Five graphite rings seal a 20 mm valve stem in a box of 32 mm bore, and this part presses them down. Measured from the box's floor, the rings stand 30 mm high when new and 25 when squeezed; the box's mouth is at 34. Two M12 swing bolts stand 36.5 mm either side of the stem, and their threads run from 49 to 84 mm above the floor. The yoke leaves 62 mm of width across the line of the bolts. Sealing at 16 bar takes about 20 MPa on the rings, or 10 kN in all. The valve stands outdoors, and 2,000 a year are built with one each.

The part is a flange with a nose, cast in steel in sand and then turned and drilled. One piece is enough if the two nuts are tightened by turns, a quarter turn at a time: with one nut 0.8 mm ahead of the other, about half a turn, the gland tilts until its bore rubs on the stem.

The nose is 31.7 mm across, 0.15 mm clear of the box all round, and the 20.5 mm bore clears the stem. It is 24 mm long. On squeezed rings it sits 9 mm deep in the box and leaves 15 mm under the flange. Later tightening can use 13 of them, as the nuts then reach the lower end of the bolts' threads.

The flange is 97 × 38 × 13 mm, with 14 mm holes for the bolts. Each bolt pulls 5 kN at 20.7 mm from the nose's edge, so the bending stress there is 103,000 / 1,070 = 97 MPa, modest for cast steel. The flange's sides have 2° of draft. The flange is painted against the weather; the nose and the bore are greased instead, since paint would take up their clearance, and so would rust.

The model, in FreeCAD:

```python
"""Gland, nose down, with the bolts along X.

Z = 0 is the flange's underside, 49 mm above the box's floor on squeezed rings.
"""

import math

import FreeCAD as App
import Part
from FreeCAD import Vector

BOLT_HOLE = 14
BOX_D = 32
SWING_X = 36.5
GLAND_L, GLAND_W, GLAND_T, GLAND_NOSE, GLAND_BORE = 97, 38, 13, 24, 20.5


def rounded_rectangle(length, width, radius, z):
    x, y = length / 2, width / 2
    cx, cy = x - radius, y - radius
    up = Vector(0, 0, 1)
    return Part.Wire([
        Part.makeLine(Vector(x, -cy, z), Vector(x, cy, z)),
        Part.makeCircle(radius, Vector(cx, cy, z), up, 0, 90),
        Part.makeLine(Vector(cx, y, z), Vector(-cx, y, z)),
        Part.makeCircle(radius, Vector(-cx, cy, z), up, 90, 180),
        Part.makeLine(Vector(-x, cy, z), Vector(-x, -cy, z)),
        Part.makeCircle(radius, Vector(-cx, -cy, z), up, 180, 270),
        Part.makeLine(Vector(-cx, -y, z), Vector(cx, -y, z)),
        Part.makeCircle(radius, Vector(cx, -cy, z), up, 270, 360),
    ])


def holes(z, places, d, depth):
    return [Part.makeCylinder(d / 2, depth, Vector(x, y, z - depth)) for x, y in places]


def gland_flange():
    inset = GLAND_T * math.tan(math.radians(2))
    bottom = rounded_rectangle(GLAND_L - 2 * inset, GLAND_W - 2 * inset, 4 - inset, 0)
    top = rounded_rectangle(GLAND_L, GLAND_W, 4, GLAND_T)
    return Part.makeLoft([bottom, top], True, True)


nose = Part.makeCylinder(BOX_D / 2 - 0.15, GLAND_NOSE, Vector(0, 0, -GLAND_NOSE))
gland = gland_flange().fuse(nose).removeSplitter()
gland = gland.cut(
    holes(GLAND_T, [(0, 0)], GLAND_BORE, GLAND_T + GLAND_NOSE)
    + holes(GLAND_T, [(SWING_X, 0), (-SWING_X, 0)], BOLT_HOLE, GLAND_T)
)

result = gland.removeSplitter()
Part.show(result)
```
